Carries the sprocket shaft of a small tracked snow vehicle out from the hull's side. Distances run outward from the hull wall's outer face, along the shaft.

- Wall: 2 mm aluminium sheet with a 17.2 mm hole, and three M3 nuts on a 16.5 mm radius, at 90, 210 and 330°.
- Shaft: 6 mm, in two sealed 686 bearings (6 × 13 × 5). The inner one ends flush with the wall's inside, at -2; the outer one ends at 64.
- The sprocket's 8 mm boss runs against the outer bearing's inner ring at 64. The sprocket's middle is at 71.5.
- Worst track pull: 60 N across the shaft at the sprocket, from any side.
- Wet snow, -10 °C.
- 20 a year.

The track pulls 71.5 mm out from a thin wall, so both bearings sit in one stiff tube and the outer one comes as close to the sprocket as its boss allows.

The tube is turned from 6061 bar, 17 mm outside, and bored from both ends. The seats are 12.99 mm for a press fit and leave 2 mm of wall. Between them the bore narrows to 11 mm, which gives each bearing a shoulder and keeps clear of the shaft.

Just outside the flange 60 N × 69 mm = 4.1 Nm acts on a 17/13 mm section: about 13 MPa.

The tube runs on 2 mm behind the flange and centres itself in the wall's hole. The flange is 39.5 mm across, enough to seat three M3 button heads on the 16.5 mm radius, and 2.5 mm thick.

The part in CadQuery (millimetres):

```python
"""Bearing tube. Seats for two 686 bearings; the pilot stands in the tub's wall, whose outside is z = 0."""

import math
import cadquery as cq

TUB_T = 2
TUBE_L, TUBE_D, TUBE_FLANGE, TUBE_WAY, TUBE_BOLT_HOLE, TUBE_BOLT_R, TUBE_BOLTS = 64, 17, (39.5, 2.5), 11, 3.2, 16.5, (90, 210, 330)
BEARING_686 = (6, 13, 5)
SEAT_FIT = 0.005


def polar(r, angle):
    return r * math.cos(math.radians(angle)), r * math.sin(math.radians(angle))


def lathe(*profile):
    """Revolves (radius, z) points about z."""
    return cq.Workplane("XZ").polyline(profile).close().revolve(360, (0, 0, 0), (0, 1, 0))


seat, deep, r = BEARING_686[1] / 2 - SEAT_FIT, BEARING_686[2], TUBE_D / 2
part = lathe(
    (seat + 0.3, -TUB_T), (r, -TUB_T), (r, 0), (TUBE_FLANGE[0] / 2, 0), (TUBE_FLANGE[0] / 2, TUBE_FLANGE[1]), (r, TUBE_FLANGE[1]), (r, TUBE_L), (seat + 0.3, TUBE_L), (seat, TUBE_L - 0.3),
    (seat, TUBE_L - deep), (TUBE_WAY / 2, TUBE_L - deep), (TUBE_WAY / 2, deep - TUB_T), (seat, deep - TUB_T), (seat, 0.3 - TUB_T))
part = (
    part.copyWorkplane(cq.Workplane("XY", origin=(0, 0, TUBE_FLANGE[1])))
    .pushPoints([polar(TUBE_BOLT_R, a) for a in TUBE_BOLTS])
    .hole(TUBE_BOLT_HOLE, TUBE_FLANGE[1])
)

result = part
```
